Under the 18 mm plywood top of a chest of drawers, three of these (120 a year) must keep a 500 N load from pressing the top onto the drawer beneath. Measured from the chest's centre and the top's underside, strips along the case sides leave ±515 mm free, the upper edge of the drawer's sides and back runs 18 mm below and can swell by 1 mm, and the closed drawer's front, which rises to 3 mm below, reaches back to 232 mm ahead of centre. The foremost one also holds two drawer stops at ±485 mm, each with two 4 mm screws 165 and 195 mm ahead of centre that enter it by 13 mm and take an estimated 1.3 kN when a full drawer is jerked open.

Height is scarce, so the strut works together with the top. It is beech, 15 mm thick and 75 mm wide, glued flat along its whole length. Top and strut then bend as one section 33 mm deep; with woods of similar stiffness that is (33 / 18)³ = 6 times as stiff as the bare top over the strut's width. The 15 mm leave 3 mm above the drawer, of which swelling takes 1.

It is 1,029.6 mm long, so it fits between the side strips with 0.2 mm at each end. Beech also holds the stop screws well. Their 2.8 mm pilots go right through, 30 and 60 mm from the front edge. All three struts get the pilots, so the shop makes one piece and cannot mix them up.

The model, in FreeCAD:

```python
"""Top strut, drawn from the middle of its front edge, at its underside; y runs to the rear and z up to the top.

STRUT_YS gives the places of the three front edges from the chest's centre.
"""

import FreeCAD as App
import Part
from FreeCAD import Vector

CASE_X = 560
SIDE_T = 25
INSIDE_X = CASE_X - SIDE_T
FIT = 0.2
KICKER_W = 20
KICKER_H = 16
STRUT_W, STRUT_T, STRUT_YS = 75, KICKER_H - 1, (-225, -145, 190)  # they keep a laden top off the frieze drawer
STOP_SCREW_YS = (-195, -165)
STOP_X = 485  # the frieze drawer has a stop next to each side, where its low back does not bow
FIX_PILOT = 2.8
HANDS = (-1, 1)


def strut_pilots():
    return [(hand * STOP_X, y - STRUT_YS[0]) for hand in HANDS for y in STOP_SCREW_YS]


half_x = INSIDE_X - KICKER_W - FIT
strut = Part.makeBox(2 * half_x, STRUT_W, STRUT_T, Vector(-half_x, 0, 0))
strut = strut.cut([Part.makeCylinder(FIX_PILOT / 2, STRUT_T, Vector(x, y, 0)) for x, y in strut_pilots()])

result = strut
Part.show(result)
```
